One bar carries the three contact arms of a 400 V breaker, so that all poles open together. Places are (toward line end, toward operator) in mm from its axis, with the bar level.
- Poles at 35 pitch. The bar turns from 4° down, closed, to 20° up.
- Bearings: 12.2 bores, 16.5 to 19.2 from the middle. Inside them, frame plates with 14.3 openings.
- Arms: 5 thick, each on a 4 mm pin at (15, -1). An open arm rests on its underside, 5.5 below the pin. A short circuit may lift it 19° more; then its tail, with its underside 0.5 below the pin, must stop.
- Two links on the middle pin, 7.6 over both.
- Two copper braids a pole, 7 wide and 5 thick, loop behind the holder from the sides of the open arm's tail at (-9.7, 1.2) to a fixed end at (-9, -10.5).
- Contact springs, 8.2 outside, seated at (5, -13), 62 N each.
- Each tip presses 21 N, 45 from the axis.
- The case floor is 16 below the axis.
- Insulates the poles at 800 V, near copper at 110 °C.
- 100,000 a year.

Each outer pole twists the bar with 21 x 45 = 945 N·mm, steadily and in the warmth, while it insulates 800 V. Filled phenolic suits this: as a thermoset it doesn't soften near 110 °C copper. It is compression moulded, and two side cores form the 4.1 mm pin holes.

Three 18 mm wide holders sit on a round shaft, with 17 mm of bare moulding between them. The journals are 11.9 mm in their 12.2 mm bores. A 14 mm shoulder between the partitions keeps the bar from sliding sideways.

Each holder has a 5.5 mm slot for the arm, widened to 8.2 mm at the front for the links. A ledge across the slot carries the open arm, and the slot's floor slopes at the back so that a thrown arm's tail lands flat. The spring drops into a 9 mm pocket.

The holder's lower corners are cut off. Square ones would reach 16.1 and 16.2 mm below the axis as the bar swings, and strike the floor at 16.

CAD program (FreeCAD, mm):

```python
"""Crossbar."""

import math
import FreeCAD as App
import Part
from FreeCAD import Vector

WIDTH = 107
PITCH = 35
POLES = (-PITCH, 0, PITCH)
DRAFT = 0.5
MIDDLE_W = 33
ARM_T, ARM_TOP, ARM_SEAT, ARM_HEEL, ARM_TAIL = 5, 9, -0.5, -5.5, -29  # from the arm's pin
CRANK = Vector(0, 15, -1)  # arm pin on the crossbar
BLOW_OPEN = 19
PIN_D = 4
JOURNAL_D = 12
SHAFT_D = 14
STEEL_T = 1.2
LOWER_X = 2.6
HOLDER_W, CONTACT_SPRING_Y, CONTACT_SPRING_Z = 18, 5, -13  # on the crossbar
CONTACT_SPRING_D = 8.2
X_AXIS, Z_AXIS = Vector(1, 0, 0), Vector(0, 0, 1)


def pull(x, y, width, depth, start, end, taper=DRAFT):
    """A rectangular prism centred on x, y from one height to another, narrowing by the draft as it goes."""
    height = abs(end - start)
    inset = height * math.tan(math.radians(taper))
    w, d = width / 2, depth / 2
    prism = Part.makeWedge(-w, 0, -d, -d + inset, -w + inset, w, height, d, d - inset, w - inset)
    prism = prism.rotated(Vector(), X_AXIS, 90 if end > start else -90)
    return prism.translated(Vector(x, y, start))


back, front, top, bottom = -SHAFT_D / 2 - 0.2, 21, SHAFT_D / 2 + 0.2, CONTACT_SPRING_Z - 1.7
middle = (back + front) / 2
holders = [pull(x, middle, HOLDER_W, front - back, 0, height, taper=1) for height in (bottom, top) for x in POLES]

# the shaft, with a shoulder inside each partition
journal_r, shaft_r = JOURNAL_D / 2 - 0.05, SHAFT_D / 2
lean = math.tan(math.radians(2))
shoulder = (MIDDLE_W - 0.4) / 2
inner, outer = shoulder - shaft_r * lean, shoulder - journal_r * lean
profile = Part.makePolygon([
    Vector(-PITCH, 0, 0),
    Vector(PITCH, 0, 0),
    Vector(PITCH, journal_r, 0),
    Vector(outer, journal_r, 0),
    Vector(inner, shaft_r, 0),
    Vector(-inner, shaft_r, 0),
    Vector(-outer, journal_r, 0),
    Vector(-PITCH, journal_r, 0),
    Vector(-PITCH, 0, 0),
])
shaft = Part.Face(profile).revolve(Vector(), X_AXIS, 360)
bar = shaft.multiFuse(holders).removeSplitter()

# slots for the arms and links
slot_floor = CRANK.z + ARM_HEEL - 1.5
slots = []
for x in POLES:
    slots.append(pull(x, middle, ARM_T + 0.5, 2 * front, top, slot_floor))
    slots.append(pull(x, front, 2 * (LOWER_X + STEEL_T) + 0.6, 2 * (front - CRANK.y + 8), top, slot_floor))
for slot in slots:
    bar = bar.cut(slot)
bar = bar.removeSplitter()

# ledges that the open arms rest on
ledge_w = HOLDER_W - 4
ledges = [Part.makeBox(ledge_w, 3, 3, Vector(x - ledge_w / 2, front - 1.9 - 1.5, CRANK.z + ARM_HEEL - 3)) for x in POLES]
bar = bar.multiFuse(ledges).removeSplitter()

# stops for blown-open arms
stop_w = ARM_T + 0.2
stop = Part.makeBox(stop_w, CRANK.y, ARM_TOP, Vector(-stop_w / 2, ARM_TAIL, ARM_SEAT))
stop = stop.rotated(Vector(), X_AXIS, BLOW_OPEN)
for x in POLES:
    bar = bar.cut(stop.translated(CRANK + Vector(x, 0, 0)))

# corners taken off to clear the floor and the braids
corners = [
    [(back, -9.5), (back + 3.5, bottom), (back, bottom)],
    [(10, bottom), (front, -11), (front, bottom)],
    [(back + 3, top), (back, top - 3), (back, top)],
]
for corner in corners:
    points = [Vector(-WIDTH / 2, y, z) for y, z in corner]
    bar = bar.cut(Part.Face(Part.makePolygon(points + points[:1])).extrude(Vector(WIDTH, 0, 0)))

# spring pockets
pocket_r = CONTACT_SPRING_D / 2 + 0.4
pocket_h = top - CONTACT_SPRING_Z
pocket = Part.makeCone(pocket_r - pocket_h * math.tan(math.radians(DRAFT)), pocket_r, pocket_h)
pocket = pocket.rotated(Vector(), Z_AXIS, 90)  # the seam faces the slot
for x in POLES:
    bar = bar.cut(pocket.translated(Vector(x, CONTACT_SPRING_Y, CONTACT_SPRING_Z)))

bar = bar.cut(Part.makeCylinder(PIN_D / 2 + 0.05, WIDTH, CRANK - Vector(WIDTH / 2, 0, 0), X_AXIS))

result = bar.removeSplitter()
Part.show(result)
```
